- What's wanted: the outer part of a prosthetic little finger, from its middle joint to a tip about 40 mm away. It has no further joint, yet should look and grip like a slightly bent finger.
- Datum: the middle joint's axis, x to the tip, z to the palm.
- Joint: a 3 mm pin in a fork 9.6 mm wide. Where this piece turns on it, the pin is 2.97 mm thick, to run in a 3 mm hole.
- Round the pin sits a return spring, 8.1 mm across and 7.2 mm wide. Its straight leg of 0.7 mm square wire reaches x = 7.8, 3.2 mm to one side, at z = -3.7.
- Two strips, 4.4 mm apart inside, curl the piece through a 2 mm pin at x 3, z 6.2. Together they pull with up to 300 N.
- A soft pad covers the palm's side from x = 12.5.
- Sweat and splashes; 300 a year.

With no joint to bend, the bend is built in: the tip lies 9.2 mm toward the palm of the joint's axis, at a reach of 38.5 mm. The piece is milled from both sides in 6061-T6, slotted for the spring, and anodised.

The joint's width is the tight place. The hub is 9.4 mm wide, for 0.1 mm of play at each side of the fork. The spring needs a slot of 7.5 mm, so two ears of 0.95 mm remain. The strips' 300 N put about 300 / (2 x 0.95 x 3) = 53 MPa on them, which the alloy bears.

A blade 4.2 mm wide stands between the strips and carries their pin at 300 / (4.2 x 2) = 36 MPa. A 1.1 mm hole takes the spring's leg.

The palm's side is cut back for the pad. A key 3 mm wide and 2 mm high is left standing in that bed, to hold the pad sideways.

The part in CadQuery (millimetres):

```python
"""Little distal phalanx."""

import math
import cadquery as cq

RUN = 0.03  # play of a running pivot
PIN = 2  # link pins, ISO 8734
PIVOT = 3  # finger and thumb pivots
FINGERS = {"index": (83.5, 30, 4.8, 38, 49.5), "middle": (86, 10.6, 2.6, 44, 49.5), "ring": (85, -10, -1.3, 38, 49.5), "little": (81.5, -30, -2.5, 35.5, 38.5)}
COUPLER_B = (3, 6.2)
BLADE_HALF = 2.1
DISTAL_HALF = 4.7
DISTAL_HUB, DISTAL_EYE, DISTAL_X, SCOOP_X, SCOOP_Z = 3, 2.4, 5.3, 9.5, 2.6
DISTAL_RISE = 0.24  # of the tip, as a share of the length
PAD_X = 12.5
PAD_WRAP = 1.4
PAD_KEY = (3, 2)
SPRING_WIRE, SPRING_D, SPRING_COILS, SPRING_PITCH = 0.7, 7.4, 9, 0.72
SPRING_SLOT = 3.75
SPRING_ROOM = 4.4
SPRING_LEGS = (7.8, 8)
SPRING_LEG_TURN = 13
SPRING_HOLE = 1.1


def side(half):
    """A workplane for side views (x, z), from which 2 * half reaches evenly to both sides."""
    return cq.Workplane("XZ", origin=(0, half, 0))


def outline(points):
    """A polygon, counterclockwise; a third number in a point rounds that corner."""
    corners = [p[:2] for p in points]
    sketch = cq.Sketch().polygon([*corners, corners[0]])
    for corner, p in zip(corners, points):
        if len(p) > 2:
            sketch = sketch.vertices(cq.selectors.NearestToPointSelector(corner)).fillet(p[2]).reset()
    return sketch


def across(sketch, half):
    """Extrudes a side view (x, z) evenly to both sides."""
    return side(half).placeSketch(sketch).extrude(2 * half)


def strap(a, ra, b, rb, half):
    """Two circles and their common tangents, extruded evenly to both sides."""
    way = math.atan2(b[1] - a[1], b[0] - a[0])
    lean = math.acos((ra - rb) / math.dist(a, b))
    on = lambda c, r, turn: (c[0] + r * math.cos(turn), c[1] + r * math.sin(turn))
    return (
        side(half)
        .moveTo(*on(a, ra, way + lean))
        .threePointArc(on(a, ra, way + math.pi), on(a, ra, way - lean))
        .lineTo(*on(b, rb, way - lean))
        .threePointArc(on(b, rb, way), on(b, rb, way + lean))
        .close()
        .extrude(2 * half)
    )


def eased(rows, at):
    """The row at a first value, on curves through the rows that never overshoot them."""
    k = min(max(sum(r[0] <= at for r in rows) - 1, 0), len(rows) - 2)
    rate = lambda i: [(b - a) / (rows[i + 1][0] - rows[i][0]) for a, b in zip(rows[i], rows[i + 1])]
    slope = lambda i: rate(0) if i == 0 else rate(i - 1) if i == len(rows) - 1 else [2 * p * q / (p + q) if p * q > 0 else 0 for p, q in zip(rate(i - 1), rate(i))]
    h = rows[k + 1][0] - rows[k][0]
    t = min(max((at - rows[k][0]) / h, 0), 1)
    return (at, *((1 + 2 * t) * (1 - t) ** 2 * a + t * (1 - t) ** 2 * h * p + t * t * (3 - 2 * t) * b + t * t * (t - 1) * h * q
                  for a, b, p, q in list(zip(rows[k], rows[k + 1], slope(k), slope(k + 1)))[1:]))


def on_section(row, turn):
    """A point of a row's outline; turn runs from 0 at y1 over z1 to pi at y0."""
    x, y0, y1, z0, z1, n, mid = row
    c, s = math.cos(turn), math.sin(turn)
    r = (abs(c) ** n + abs(s) ** n) ** (-1 / n)
    return cq.Vector(x, (y0 + y1) / 2 + (y1 - y0) / 2 * r * c, mid + (z1 - mid if s > 0 else mid - z0) * r * s)


def section(row):
    """A row's outline: two splines that meet on the widest line."""
    edges = []
    for way in (1, -1):
        fine = [on_section(row, way * k * math.pi / 240) for k in range(241)]
        run = [0]
        for a, b in zip(fine, fine[1:]):
            run.append(run[-1] + (b - a).Length)
        points = [fine[0]]
        for k in range(1, 14):
            s = run[-1] * k / 14
            i = sum(r <= s for r in run) - 1
            points.append(fine[i] + (fine[i + 1] - fine[i]) * ((s - run[i]) / (run[i + 1] - run[i])))
        points.append(fine[-1])
        tangents = [cq.Vector(0, 0, k * way * run[-1] / 14) for k in (1, -1)]
        edges.append(cq.Edge.makeSpline(points, tangents, parameters=list(range(15)), scale=False))
    return cq.Wire.assembleEdges(edges)


def body(rows, dome, count):
    """A smooth solid along x through rows. dome closes its far end over that length."""
    first, last = rows[0][0], rows[-1][0] - dome
    laid = [eased(rows, first + (last - first) * k / (count - 1)) for k in range(count)]
    for turn in (15, 30, 44, 57, 69, 78, 85):
        x, y0, y1, z0, z1, n, mid = eased(rows, last + dome * math.sin(math.radians(turn)))
        f, y = math.cos(math.radians(turn)), (y0 + y1) / 2
        laid.append((x, y + (y0 - y) * f, y + (y1 - y) * f, mid + (z0 - mid) * f, mid + (z1 - mid) * f, n, mid))
    return cq.Solid.makeLoft([section(r) for r in laid])


def distal_rows(length):
    """The outer two bones are one piece, with a fixed bend."""
    rise = DISTAL_RISE * length
    at = lambda share, half, height, thick: (share * length, -half, half, height * rise - thick, height * rise + thick, 2.4, height * rise)
    return [(DISTAL_X, -6.4, 6.4, -5.4, 6.6, 2.5, 0.6), (9, -6.8, 6.8, -5.6, 7.1, 2.5, 0.7), (14, -6.4, 6.4, -5.1, 7.1, 2.4, 1), at(0.5, 6.3, 0.2, 5.9), at(0.75, 6.1, 0.54, 5.7), at(1, 5.4, 1, 4.8)]


def pad_bed(length, end, lift=0):
    """The line on which the pad lies, from the side."""
    return [(x, eased(distal_rows(length), x)[6] - PAD_WRAP + lift) for x in (PAD_X, 0.48 * length, 0.68 * length, end)]


def pad_room(length):
    first, *knees, last = pad_bed(length, length + 2)
    key = pad_bed(length, length - 6, PAD_KEY[1])
    room = across(outline([(PAD_X, 25), (*first, 1.6), *((*p, 15) for p in knees), (last[0], last[1] + 0.8), (last[0], 25)]), 9)
    return room.cut(across(outline([(PAD_X - 1, -3), (key[-1][0], -3), (*key[-1], 1.5), *key[-2:0:-1], (PAD_X - 1, key[0][1])]), PAD_KEY[0] / 2))  # key


SPRING_HALF = (SPRING_COILS - SPRING_LEG_TURN / 360) * SPRING_PITCH / 2
SPRING_HOLE_Z = (math.sqrt(SPRING_HOLE ** 2 - SPRING_WIRE ** 2) - SPRING_WIRE - SPRING_D) / 2
length = FINGERS["little"][4]

blade_root = (
    cq.Workplane()
    .box(DISTAL_EYE, 2 * BLADE_HALF, COUPLER_B[1], centered=(False, True, False))
    .translate((COUPLER_B[0] - DISTAL_EYE, 0, 0))
)
spring_slot = (
    cq.Workplane("YZ", origin=(-6, 0, 0))
    .center(0, (SPRING_ROOM - 9) / 2)
    .rect(2 * SPRING_SLOT, SPRING_ROOM + 9)
    .extrude(DISTAL_X + 6)
    .edges("|X")
    .fillet(1.3)
)
# takes the spring's leg
leg_hole = (
    cq.Workplane("YZ", origin=(DISTAL_X, SPRING_HALF, SPRING_HOLE_Z))
    .circle(SPRING_HOLE / 2)
    .extrude(SPRING_LEGS[0] - DISTAL_X + 0.8)
)

core = (
    cq.Workplane(obj=body(distal_rows(length), dome=6, count=16))
    .cut(pad_room(length))
    .cut(across(outline([(0, SCOOP_Z), (SCOOP_X, SCOOP_Z, 2), (SCOOP_X, 12), (0, 12)]), 9))
    .union(strap((0, 0), DISTAL_HUB, (DISTAL_X + 1, -0.8), DISTAL_HUB, DISTAL_HALF))
    .union(strap(COUPLER_B, DISTAL_EYE, (SCOOP_X - 0.5, 3.4), 3.2, BLADE_HALF))
    .union(blade_root)
    .cut(spring_slot)
    .cut(side(DISTAL_HALF).circle(PIVOT / 2).extrude(2 * DISTAL_HALF))
    .cut(side(BLADE_HALF).moveTo(*COUPLER_B).circle((PIN + RUN) / 2).extrude(2 * BLADE_HALF))
    .cut(leg_hole)
)

result = cq.Workplane(obj=max(core.solids().vals(), key=lambda s: s.Volume()))
```
